When a bin or tool rides on the front lift of an orchard platform, straps over it are drawn down to four points on the lift frame's bottom bar, and this part is one such point. The bar is a tube with 4.8 mm walls; its upright front face is 44 mm high, 30 mm of it flat between the rounded corners, and free in front; the strap's end ring pulls upwards, and in the worst case one point alone holds against the weight of the full 400 kg. Gloved hands must hook and free the ring quickly, in mud and rain, and 600 pieces a year are needed.

The pull is upwards, so the hook opens downwards: the ring goes on from below and tension keeps it there. The underside rises towards the bar, so a tight ring does not creep outwards. Over the outer 50 mm it rises by only 6 mm, or 7°, and friction can hold the ring there, so the root must bear the pull at its full lever. A beak at the tip, about 20 mm lower, keeps a slack ring from dropping off.

I make it of 12.7 mm S355 plate, reaching 108 mm forward, which leaves a throat wide enough for a glove. If the ring hangs at the beak, 80 mm out, the root bends with 3.9 kN × 80 mm = 314 N m. The root is 36 mm high, with a section modulus of 12.7 × 36² / 6 = 2,743 mm³: 114 MPa. It fits within the height of the bar's face, with 4 mm left above and below, but runs about 3 mm onto each rounded corner; the weld goes all round and fills the gap of up to 0.7 mm there.

The whole shape lies in one plane, so the laser cuts it in one pass, with rounded corners that spare straps and hands.

The model, in build123d:

```python
"""Hook lug. x = 0 is the bar's front face, and -x points forward; y is the height above the ground with the lift as drawn, where the bar's face runs from 375.55 to 420."""

import math
from build123d import *

T13 = 12.7
HOOK = [(0, 416), (-38, 416, 10), (-52, 392, 10), (-104, 384, 14), (-108, 338, 4), (-88, 338, 4), (-80, 358, 8), (-30, 364, 10), (0, 380)]


def outline(corners):
    """A sketch through corners (x, y) or (x, y, radius)."""
    points, turns = [Vector(*c[:2]) for c in corners], []
    for k, corner in enumerate(corners):
        here, radius = points[k], corner[2] if len(corner) > 2 else 0
        back, on = (points[k - 1] - here).normalized(), (points[(k + 1) % len(points)] - here).normalized()
        half = math.radians(back.get_angle(on)) / 2
        reach = radius / math.tan(half)
        crest = here + (back + on).normalized() * (radius / math.sin(half) - radius) if radius else None
        turns.append((here + back * reach, crest, here + on * reach))
    with BuildSketch() as sketch:
        with BuildLine():
            for k, (start, crest, end) in enumerate(turns):
                if (start - turns[k - 1][2]).length > 1e-6:
                    Line(turns[k - 1][2], start)
                if crest is not None:
                    ThreePointArc(start, crest, end)
        make_face()
    face = sketch.face()
    return face if face.normal_at().Z > 0 else -face


corners = HOOK
thickness = T13
holes = ()
windows = ()

with BuildPart() as part:
    with BuildSketch():
        add(outline(corners))
        for x, y, d in holes:
            with Locations((x, y)):
                Circle(d / 2, mode=Mode.SUBTRACT)
        for window in windows:
            add(outline(window), mode=Mode.SUBTRACT)
    extrude(amount=thickness)

result = part.part
```
